- Shows the user the eye spacing on a folding binocular, and closes the top of the focus stem.
- Datum: the stem's flat end, 7 mm across, with an M2.5 tapped hole 5.5 deep. The part is fixed to the stem, which turns with the right eyepiece arm.
- Under it, round the stem, sits a disc spring of 7.2 mm bore and 14 outside. It pushes up with 110 N.
- The left arm turns round the same axis. It has a recess 20.2 mm across, open at the top; the arm's upper face is 0.9 mm above the datum, with an index line from radius 10 to 12 that points to the left eyepiece. Seen from above, that lies anticlockwise from the right one.
- Each eyepiece is 37.5 mm from the axis. Spacings from 56 to 72 mm are to be read, every 4 mm.
- Touched by fingers, rained on. 20,000 a year.

A disc of 19.4 mm fills the recess with about 0.4 mm to spare all round, so its edge runs close to the index line without rubbing. It is 2.42 thick and stands 1.5 mm above the arm. The top edge has a 0.6 chamfer.

The flat underside bears on the stem's end and holds the spring down. One countersunk M2.5 screw in the middle takes the 110 N and leaves the top flush; nearly 1 mm of metal remains under the countersink. Before it is tightened, the cap can be turned to set the scale.

The spacing is 75 times the cosine of each half's fold, so the marks are not even: they stand at 97, 106, 117, 130 and 147.5° from the right eyepiece. Each is 0.8 wide and 0.25 deep and runs out through the chamfer toward the index. From five bare marks the user could not tell which is 56 and which 72, so these two figures are engraved inside the end marks, heads outward, 1.5 mm high and centred 5.7 mm from the axis; the marks between count in fours. The figures stay about 0.5 mm clear of the marks and 2 mm clear of the countersink.

It is turned from 6061 bar, engraved, and anodised black against wear and rain. White paint then fills the marks and figures, as the figures' strokes are only 0.2 mm wide and would hardly show black on black.

CAD program (OpenSCAD, mm):

```openscad
// Scale cap.

$fn = 96;

REACH = 37.5;
STOCK = 0.3;  // machined off the left arm's cast hub, under the spring
BREAK = 0.2;  // chamfer of turned edges
BRIDGE_HUB = 94.5;
HUB_R = 9.7;
WASHER_T = 0.61;
TICK_W = 0.8;
TICK_DEPTH = 0.25;
SCALE_TICK = [7.4, 9.8];
FIGURE_H = 1.5;   // height
FIGURE_W = 0.2;   // width of the strokes
FIGURE_AT = 5.7;  // middle from the axis
DIGITS = [  // the engraver's path, on a grid 1 wide and 2 high
    ["2", [[0, 2], [1, 2], [1, 1], [0, 1], [0, 0], [1, 0]]],
    ["5", [[1, 2], [0, 2], [0, 1], [1, 1], [1, 0], [0, 0]]],
    ["6", [[1, 2], [0, 2], [0, 0], [1, 0], [1, 1], [0, 1]]],
    ["7", [[0, 2], [1, 2], [1, 0]]],
];
SPACINGS = [56, 60, 64, 68, 72];
SCALE_TOP = 97.8;
SCALE_SINK = 5.6;
BRIDGE_SPRING_H = 0.57;
STEM_TOP = BRIDGE_HUB - STOCK + WASHER_T + BRIDGE_SPRING_H;

BORE_R = 2.7 / 2;
length = SCALE_TOP - STEM_TOP;
eps = 0.01;

SCALE_ANGLES = [for (spacing = SPACINGS) 180 - 2 * acos(spacing / (2 * REACH))];

function digit_path(digit) = [for (d = DIGITS) if (d[0] == digit) d[1]][0];

// A slot between two centres.
module track(start, end, radius) {
    hull()
        for (x = [start, end])
            translate([x, 0]) circle(r = radius);
}

// The strokes of a number with two digits, standing on the y axis with its head outward.
module figures(number) {
    unit = (FIGURE_H - FIGURE_W) / 2;
    digits = str(number);
    for (k = [0 : len(digits) - 1]) {
        path = [for (p = digit_path(digits[k]))
            [(p[0] + 1.8 * k - 1.4) * unit, FIGURE_AT + (p[1] - 1) * unit]];
        for (i = [0 : len(path) - 2]) {
            a = path[i];
            b = path[i + 1];
            translate((a + b) / 2)
                square([abs(b[0] - a[0]) + FIGURE_W, abs(b[1] - a[1]) + FIGURE_W], center = true);
        }
    }
}

module cap() {
    rotate_extrude()
        polygon([
            [BORE_R + BREAK, 0],
            [HUB_R - BREAK, 0],
            [HUB_R, BREAK],
            [HUB_R, length - 0.6],
            [HUB_R - 0.6, length],
            [SCALE_SINK / 2, length],
            [BORE_R, length - (SCALE_SINK / 2 - BORE_R)],
            [BORE_R, BREAK],
        ]);
}

difference() {
    cap();

    translate([0, 0, length - TICK_DEPTH])
        linear_extrude(height = TICK_DEPTH + eps) {
            for (angle = SCALE_ANGLES)
                rotate(angle) track(SCALE_TICK[0], SCALE_TICK[1], TICK_W / 2);

            for (end = [0, len(SPACINGS) - 1])  // only the end marks have figures
                rotate(SCALE_ANGLES[end] - 90) figures(SPACINGS[end]);
        }
}
```
